This part turns with a switch's handle and does two jobs: it limits the handle's travel, and it keeps the cover shut unless the switch is OFF.

Positions are round the 14 mm shaft:
- Clamped to the handle's hub by two M6 screws, 13 mm either side of the axis, threaded into this part. At OFF the two lie on the line from the axis to the cover's tongue.
- Travel: 75 degrees, between firm stops against a fixed 18 mm post on a 52 mm radius. The handle can bring 60 N·m.
- The cover carries a 3 mm thick tongue, 90 degrees round from the post, ahead of the plate's rotation from OFF. Its window is 13 mm high, from 84 to 97 mm out, and 11 mm wide along the shaft.
- At OFF the tongue must come away freely; from 8 degrees off OFF, where welded contacts would stop the handle, all the way to ON, it must be held.
- Pull on the tongue: 145 N, straight out from the shaft.
- 400 a year.

Both jobs depend only on angle, so one flat plate does them: 6 mm S355, laser-cut, tapped M6 and zinc plated.

For the stops, a curved slot 19 mm wide runs round the 18 mm post and ends after 75 degrees. The handle's 60 N·m presses there with 1,150 N, against about 9 mm of metal at each end.

For the cover, a curved finger 8 mm wide follows a 91 mm radius, so it slides through the window with at least 2 mm to spare on every side. At OFF its tip is 4 mm short of the tongue. It enters after 2.5 degrees and is right through before 5. The finger is 84 degrees long, so it still fills the window at ON.

Its worst moment is just off OFF, when the tip carries the pull 91 mm from its root: 145 N x 91 mm / 64 mm³ = 206 MPa, against 355.

CAD program (build123d, mm):

```python
"""Interlock plate. Its slot stops the handle; away from OFF its finger stands in the cover's catch."""

from build123d import *

HUB_SCREW_R = 13
LEVER_T = 6
SHAFT = 14
THROW = 75
POST_D = 18
HANDLE_STOP = -52
LATCH_R = 91


def circles(d, points, mode=Mode.SUBTRACT):
    with Locations(*points):
        Circle(d / 2, mode=mode)


def sector(r, start, end, corner=5):
    with BuildSketch() as fan:
        with BuildLine():
            rim = CenterArc((0, 0), r, start, end - start)
            Polyline(rim @ 1, (0, 0), rim @ 0)
        make_face()
        fillet(fan.vertices().sort_by_distance((0, 0, 0))[1:], corner)
    return fan.sketch


def arc_slot(r, start, end, width, mode=Mode.SUBTRACT):
    SlotArc(Edge.make_circle(r, start_angle=start, end_angle=end), width, mode=mode)


HUB_SCREWS = [(-HUB_SCREW_R, 0), (HUB_SCREW_R, 0)]
HANDLE_SCREWS = [(y, x) for x, y in HUB_SCREWS]

with BuildPart() as piece:
    with BuildSketch():
        Circle(23)
        add(sector(17 - HANDLE_STOP, 160, 180 + THROW + 20))
        add(sector(LATCH_R + 4, 171, 189, 3))
        arc_slot(LATCH_R, 95, 179, 8, Mode.ADD)
        arc_slot(-HANDLE_STOP, 180.5, 179.5 + THROW, POST_D + 1)
        circles(SHAFT + 0.3, [(0, 0)])
        circles(6, HANDLE_SCREWS)
    extrude(amount=LEVER_T)

result = piece.part
```
